A hand-held pipette hangs from the index finger by an ABS hook, cored out from above. Please design the cover for that opening. Distances run forward from the handle's axis, heights from the undersides of two ledges in the hollow.

- The hook's top rises forward at 7° to a height of 4.9 mm at 19.5 mm forward, then curls down at an 18 mm radius.
- The hollow is 12 mm wide. It runs from a round wall, 13.6 mm in radius about the axis, to 31 mm forward.
- The ledges face each other at 24 mm forward, 8.7 mm apart. Under them a round-ended slot, 11.9 mm across and 4.5 mm from front to back, opens to the finger.
- Nothing may reach more than 1.5 mm below the ledges, where the finger lies.
- The cover goes on from above and must stay on in daily handling and wiping with 70% ethanol.
- We need 50,000 a year.

Two ledges are all there is to hold on to, so the cover is a curved plate with two snap legs. It is injection moulded in ABS, with a side slide over each barb. Its resistance to ethanol is to be tested.

- **Plate:** 1.9 mm thick and 14 mm wide, it follows the hook's top. It rests on 1 mm at each side of the hollow and 3 mm in front. Its outer edges are rounded, since the hand touches them.
- **Legs:** each is 3 mm wide, about 1 mm thick and 5.1 mm long down to its barb. The barb bends it 0.36 mm on the way in: 1.5 × 1 × 0.36 / 5.1² = 2% strain, once, which ABS takes.
- **Barbs:** they sit 0.2 mm below the ledges, so that they click in despite moulding scatter. The cover can lift by that much.
- **Rib:** 1.4 mm thick, it runs along the hollow with about 0.15 mm free at each end and locates the cover from front to back.

The model, in FreeCAD:

```python
"""Hook cover. Forward is -x from the handle's axis; z counts from the handle's lower end, with the ledges' undersides at z = 127."""

from math import cos, radians, sin, tan
import FreeCAD as App
import Part
from FreeCAD import Vector

grip_r = 13.6
top_z = 129.5
top_slope = 7
finger_x = -24
crest_x = -19.5
crest_r = 18
ledge_y, ledge_z, hollow_x, barb = 4.4, 127, -31, 0.3
catch_z = ledge_z - 0.2  # the cover's barbs have room to click in under the ledges
cover_w, cover_t, cover_x = 14, 1.9, -34


def under_crest(rise=0.0):
    """All that lies under the sloping top, which curls down over the hook."""
    a = radians(top_slope)
    r = crest_r + rise
    centre = Vector(crest_x - crest_r * sin(a), -40, top_z - crest_x * tan(a) - crest_r * cos(a))
    start = centre + Vector(sin(a), 0, cos(a)) * r
    end = centre - Vector(r, 0, 0)
    mid_angle = radians((180 + 90 - top_slope) / 2)
    middle = centre + Vector(cos(mid_angle), 0, sin(mid_angle)) * r
    arc = Part.Arc(end, middle, start).toShape()
    lines = Part.makePolygon([start, Vector(60, -40, start.z - (60 - start.x) * tan(a)),
                              Vector(60, -40, -30), Vector(end.x, -40, -30), end])
    return Part.Face(Part.Wire([arc] + lines.Edges)).extrude(Vector(0, 80, 0))


def rectangle(x, length, width, z, inset=0.0):
    """A level rectangle from x on, centred on y = 0 and drawn in by the inset."""
    x1, x2, y = x + inset, x + length - inset, width / 2 - inset
    return Part.makePolygon([Vector(x1, -y, z), Vector(x2, -y, z), Vector(x2, y, z),
                             Vector(x1, y, z), Vector(x1, -y, z)])


leg_y, leg_w, leg_t = ledge_y - 0.05, 3, 1

cover = Part.makeBox(28, cover_w, 12, Vector(cover_x, -cover_w / 2, top_z - 6))
cover = cover.makeFillet(3.5, [e for e in cover.Edges if e.BoundBox.ZLength > 11])
cover = cover.common(under_crest(cover_t))
# the rim of the top, without the line across it where the curl meets the slope
rim = [e for e in cover.Edges if e.BoundBox.ZMin > top_z - 5 and e.BoundBox.YLength < cover_w - 1]
cover = cover.makeFillet(1.4, rim)
cover = cover.cut(under_crest())

# rib, which locates it along the hollow
rib = Part.makeLoft([rectangle(hollow_x + 0.15, 18, 1.4, top_z + 3),
                     rectangle(hollow_x + 0.15, 18, 1.4, top_z - 1, 4 * tan(radians(1)))], True, True)
rib = rib.common(under_crest(cover_t / 2))  # its top ends inside the cover
cover = cover.fuse(rib)
cover = cover.cut(Part.makeCylinder(grip_r + 0.15, 12, Vector(0, 0, top_z - 6)))

for side in (1, -1):  # snap legs
    leg = [(leg_y - leg_t - 0.1, top_z + 3), (leg_y - leg_t, catch_z - 1.2), (leg_y - 0.15, catch_z - 1.2),
           (ledge_y + barb, catch_z - 0.3), (ledge_y + barb, catch_z), (leg_y, catch_z), (leg_y, top_z + 3)]
    points = [Vector(finger_x - leg_w / 2, side * y, z) for y, z in leg]
    profile = Part.Face(Part.makePolygon(points + points[:1]))
    cover = cover.fuse(profile.extrude(Vector(leg_w, 0, 0)))

result = cover.removeSplitter()
Part.show(result)
```
